- Keeps dirt off the pins of a charging socket under a pool robot. The socket is watertight by itself.
- Datum: the centre of the socket's mouth.
- Socket: 8.5 mm bore, 17.5 mm flange, pins that end 4.5 mm inside the mouth.
- It must not get lost. A 6.6 mm boss, level with the mouth and 42 mm away, has a pilot hole for a 2.9 mm thread-forming screw.
- Room below the mouth: 5.5 mm, before the robot's own underside.
- Opened by wet fingers before each charge.
- Chlorinated or salt water, 5 to 35 °C.
- 50,000 a year.

As the socket seals itself, the plug only has to fit snugly and come out easily. Soft silicone allows plug, strap and pull tab in one pressing.

The spigot is 8.2 mm across, loose in the 8.5 mm bore, and one bead of 9.0 mm grips with 0.25 mm a side. It is hollow, so the bead can give way. It goes 4 mm deep and stops 0.5 mm short of the pins.

A disc of 17.5 mm covers the socket's flange. Disc, strap and tab are all 1.6 mm thick, well inside the 5.5 mm below. The tab stands 8.75 mm out from the disc for a finger. The strap is 4 mm wide and ends in an eye with a 3.3 mm hole over the boss. The mould parts at the shoulder, so no flash lies on the bead, which is stripped out of its cavity.

CAD program (OpenSCAD, mm):

```openscad
// Port plug. Keeps the charging socket's pins clean and dry: a hollow spigot with one bead, on a tether. The origin is at the socket's mouth.

$fn = 96;

RIB = 1.6;
PLAY = 0.3;  // between mouldings, wide enough to pass sand
PRESS = 0.1;
SMALL_CLEAR = 3.3;
SOCKET_FLANGE = [17.5, 2.5];
PORT_BORE = 8.5;
PORT_DEPTH = 4;
PORT_BEAD = 0.25;
TETHER = [42, 4];  // the tether: length, width

length = TETHER[0];
width = TETHER[1];
disc_d = SOCKET_FLANGE[0];
r = (PORT_BORE - PLAY) / 2;
bead = PORT_BORE / 2 + PORT_BEAD;
bore = PORT_BORE / 2 - RIB + PLAY;
eps = 0.01;

module outline() {
    difference() {
        union() {
            circle(d = disc_d);
            translate([-width / 2, -length]) square([width, length]);
            // tab to pull it by
            hull()
                for (y = [disc_d / 4, disc_d * 3 / 4])
                    translate([0, y]) circle(d = disc_d / 2);
            translate([0, -length]) circle(width);
        }
        translate([0, -length]) circle(d = SMALL_CLEAR);
    }
}

module spigot() {
    rotate_extrude()
        polygon([
            [bore - PRESS, -eps],  // rooted in the disc
            [r, -eps],
            [r, PORT_DEPTH - 2.2],
            [bead, PORT_DEPTH - 1.6],
            [bead, PORT_DEPTH - 1.2],
            [r - PLAY, PORT_DEPTH],
            [bore, PORT_DEPTH],
            [bore - PRESS, 0]
        ]);
}

union() {
    translate([0, 0, -RIB]) linear_extrude(RIB) outline();
    spigot();
}
```
